A band heater keeps the base of a vacuum pump hot. Its bare steel face wastes heat to the air and needs a cover.

Heights are from the base's underside. Angles run anticlockwise from the backing port, seen from above.

- **Band:** 343 mm outside diameter, from 7.5 to 57.5 mm high, at up to 105 °C.
- **Free arc:** from the clamp lug at 35° to the terminal box's saddle at 311.5°.
- **Overhanging plug:** at the saddle end, the heater's plug and its inlet reach back over the band. Their flat inner side is square to the 323.5° direction, 176.5 mm from the axis. It spans heights of 21 to 49 mm and starts 24 mm to the side of that direction.
- **Fitting:** the cover goes on first. The band is then slipped round the base and drawn tight, so the cover must bend with it.
- **Number:** 400 a year.

The cover has to hold back heat at 105 °C and still flex while the band is tightened. Silicone sponge does both. A plain strip of one thickness can be cut from flat sheet and bonded round the band, so it needs no mould.

- **Thickness, 8 mm:** at about 0.08 W/mK the sponge adds 0.008 / 0.08 = 0.1 m²K/W. The air film is roughly 0.1 on bare steel, but only about 0.07 on the cover, which radiates better. Heat loss through the covered face falls by about 1 − 0.10 / 0.17 = 41%.
- **Why not solid rubber:** at about 0.2 W/mK it adds only 0.008 / 0.2 = 0.04 m²K/W, and the loss falls by just 1 − 0.10 / 0.11 = 9%.
- **Why not 10 mm:** the end corner would stand 181.5 × cos 12.5° = 177.2 mm out and hit the plug's inlet at 176.5 mm. With 8 mm it stands at 175.2 mm and clears by 1.3 mm.
- **Arc, 266°:** it runs from 45° to 311°. That stops 1.5 mm short of the saddle and leaves about 30 mm free beside the clamp lug.
- **Height, 51 mm:** from 2 mm below the band's lower edge to 1 mm below its top.

The model, in FreeCAD:

```python
"""Heater jacket.

z = 0 is its lower edge, 5.5 mm above the base's underside.
The arc starts at +X, which lies 45 degrees from the backing port.
"""

import FreeCAD as App
import Part
from FreeCAD import Vector

BASE_D = 338
HEATER_T = 2.5
JACKET_H = 51
JACKET_T = 8
JACKET_ARC = 266
HEATER_R = BASE_D / 2 + HEATER_T

outer = Part.makeCylinder(HEATER_R + JACKET_T, JACKET_H, Vector(0, 0, 0), Vector(0, 0, 1), JACKET_ARC)
inner = Part.makeCylinder(HEATER_R, JACKET_H)

result = outer.cut(inner)
Part.show(result)
```
